Two of these parts, one under the floor and one over the ceiling, hold the front of an incubator's stainless chamber to the cabinet's frame; the loaded chamber weighs about 500 N and, with a shelf drawn, 60 % of that rests in front, so each takes 500 × 0.6 / 2 = 150 N, at up to 180 °C. The chamber's outer surface there is flat 0.8 mm sheet, 444 mm wide, with a heater that begins 50 mm behind the frame's front face. Two insulating spacers, 14 mm across and 300 mm apart, present their rear faces 7.5 mm behind that same front face, centred 18 mm out from the sheet, and M4 screws come through them from the front; 4,000 a year.

A thin chamber wall cannot take screws, so an angle carries them and spreads the load along the sheet. It is 1.5 mm stainless 304, punched and bent. It is welded to the chamber, grows with it when hot and is electropolished with it.

At 360 mm it runs 30 mm past each screw and stays within the sheet's flat width. The leg on the chamber is 25 mm deep, room for a row of spot welds, and ends 17.5 mm before the heater.

The other leg is 27 mm high. The spacers reach 18 + 7 = 25 mm from the sheet, so they bear on it over their whole face.

Each screw takes about 75 N. Plain 1.5 mm sheet gives M4 two turns of thread; extruded, tapped collars of 2.6 mm give more than three.

The model, in OpenSCAD:

```openscad
// Front angle, drawn as it sits under the floor: y = 0 is at the spacers' rear faces,
// 7.5 mm behind the frame's front face, and z = 0 is the chamber's outer surface.

$fn = 96;

FRAME_T = 1.5;
FLANGE = 25;
COLLAR_D = 4;
COLLAR_H = 1.1;
MOUNT_L = 360;
MOUNT_PITCH = 300;
MOUNT_DROP = 18;
MOUNT_LEG = 27;
eps = 0.01;

function arc(centre, r, start, end, steps = 24) =
    [for (i = [0:steps])
        let (a = start + (end - start) * i / steps)
        centre + r * [cos(a), sin(a)]];

// Section of the bent sheet; the inside radius is the sheet's thickness.
module section(t) {
    centre = [2 * t, -2 * t];
    polygon(concat(
        [[FLANGE, 0]],
        arc(centre, 2 * t, 90, 180),
        [[0, -MOUNT_LEG], [t, -MOUNT_LEG]],
        arc(centre, t, 180, 90),
        [[FLANGE, -t]]
    ));
}

module at_mounts() {
    for (s = [-1, 1])
        translate([s * MOUNT_PITCH / 2, 0, -MOUNT_DROP])
            rotate([-90, 0, 0])
                children();
}

difference() {
    union() {
        rotate([90, 0, 90])
            linear_extrude(MOUNT_L, center = true)
                section(FRAME_T);
        at_mounts()
            cylinder(d = COLLAR_D + FRAME_T, h = FRAME_T + COLLAR_H);
    }
    // Extruded and tapped holes.
    at_mounts()
        translate([0, 0, -eps])
            cylinder(d = COLLAR_D, h = FRAME_T + COLLAR_H + 2 * eps);
}
```
